An underwater vehicle carries an inert drill load: a shell filled with about 105 kg of concrete. This part closes the shell's rear and tapers it for the flow.

- It continues an aluminium tube of 300 mm outside diameter and 4.76 mm wall, without a step.
- The concrete is poured through its end, with the shell standing nose down. The opening must be at least 70 mm across.
- A flat round cover, 172 mm across and 9.5 mm thick, then closes the end. It has ten holes for M4 × 16 screws on a 156 mm circle and must lie flat all over.
- The cover comes off for inspection, from outside only.
- Depth 100 m; the concrete backs the wall, over a 0.25 mm coat of bitumen that keeps it off the aluminium. The load is dropped on the seabed and recovered.
- 25 a year.

A round tapered shell at 25 a year suits spinning: one former, no dies. I use 4.76 mm 5052, the same thickness as the tube, so the two butt together and weld without a step. The concrete carries the sea's pressure, so the wall needs no more.

The tail is 260 mm long. It starts with about 16 mm of straight cylinder, which gives the weld a true edge, then curves in on a 560 mm radius and ends in a flat face. The corner there has a 15 mm radius, and the flat reaches out to a radius of about 87 mm. The cover's radius is 86 mm, so it just lies flat.

An 80 mm opening in the middle takes the concrete. Ten M4 holes are tapped through the face. The screws pass 9.5 mm of cover and have 6.5 mm left, enough to fill the 4.76 mm wall and stand 1.7 mm proud inside, where the concrete is. So before the pour, ten greased M4 screws must be turned into the holes until they stand 3 mm proud inside. They come out once the concrete has set, and leave the cover's screws their room. Without them the concrete would clog the threads and stop the screws before the cover is tight.

CAD program (build123d, mm):

```python
"""Payload tail."""

import math
from collections import namedtuple
from build123d import *

Arc = namedtuple("Arc", "via to")
OVER = Rot(180, 0, 0)


def sin(angle):
    return math.sin(math.radians(angle))


def cos(angle):
    return math.cos(math.radians(angle))


def tan(angle):
    return math.tan(math.radians(angle))


def polar(r, angle):
    return r * cos(angle), r * sin(angle)


def bolt_circle(count, r, z, start=0, turn=Location()):
    return [Pos(*polar(r, start + 360 * k / count), z) * turn for k in range(count)]


PLATE = 4.76
PAYLOAD_R = 150
PAYLOAD_REAR = -190
PAYLOAD_TAIL = -450
PAYLOAD_TAIL_R = 98
PAYLOAD_FILLER_R = 40
PAYLOAD_SCREW_R = 78
PAYLOAD_THREADS = bolt_circle(10, PAYLOAD_SCREW_R, PAYLOAD_TAIL, 0, OVER)


def path(points, close=False):
    """Edges through points (a, b), corners (a, b, radius) and Arc(via, to)."""
    ends = [Vector(*(p.to if isinstance(p, Arc) else p[:2])) for p in points]
    edges, here = [], None
    for k, point in enumerate(points):
        start = end = ends[k]
        if isinstance(point, Arc):
            start, bend = here, Edge.make_three_point_arc(here, point.via, end)
        elif len(point) == 3:
            back, on = (ends[k - 1] - end).normalized(), (ends[(k + 1) % len(ends)] - end).normalized()
            angle = back.get_angle(on) / 2
            start, end = (ends[k] + way * (point[2] / tan(angle)) for way in (back, on))
            bend = Edge.make_three_point_arc(start, ends[k] + (back + on).normalized() * (point[2] / sin(angle) - point[2]), end)
        else:
            bend = None
        if here is None:
            first = start
        elif (start - here).length > 1e-6:
            edges.append(Edge.make_line(here, start))
        edges += [bend] if bend else []
        here = end
    return edges + ([Edge.make_line(here, first)] if close and (first - here).length > 1e-6 else [])


def filled(edges, plane):
    face = Face(Wire(edges))
    return plane * (face if face.normal_at().Z > 0 else -face)


def beside(line, offset):
    """The line that runs at a distance to the left of another."""
    moved = [[edge @ s + (edge % s).rotate(Axis.Z, 90) * offset for s in (0, 0.5, 1)] for edge in line]
    return [Edge.make_line(p[0], p[2]) if edge.geom_type == GeomType.LINE else Edge.make_three_point_arc(*p) for edge, p in zip(line, moved)]


def strip(line, thickness, plane=Plane.XY):
    """The section of a bent or spun sheet that lies to the left of a line."""
    other = beside(line, thickness)
    return filled([*line, Edge.make_line(line[-1] @ 1, other[-1] @ 1), *other[::-1], Edge.make_line(other[0] @ 0, line[0] @ 0)], plane)


PAYLOAD_TAIL_LINE = path([(PAYLOAD_FILLER_R, PAYLOAD_TAIL), (PAYLOAD_TAIL_R, PAYLOAD_TAIL, 15), (PAYLOAD_R, PAYLOAD_REAR - 110, 560), (PAYLOAD_R, PAYLOAD_REAR)])

with BuildPart() as tail:
    revolve(strip(PAYLOAD_TAIL_LINE, PLATE, Plane.XZ), Axis.Z)
    with Locations(*PAYLOAD_THREADS):
        Hole(2, 2 * PLATE)  # M4

result = tail.part
```
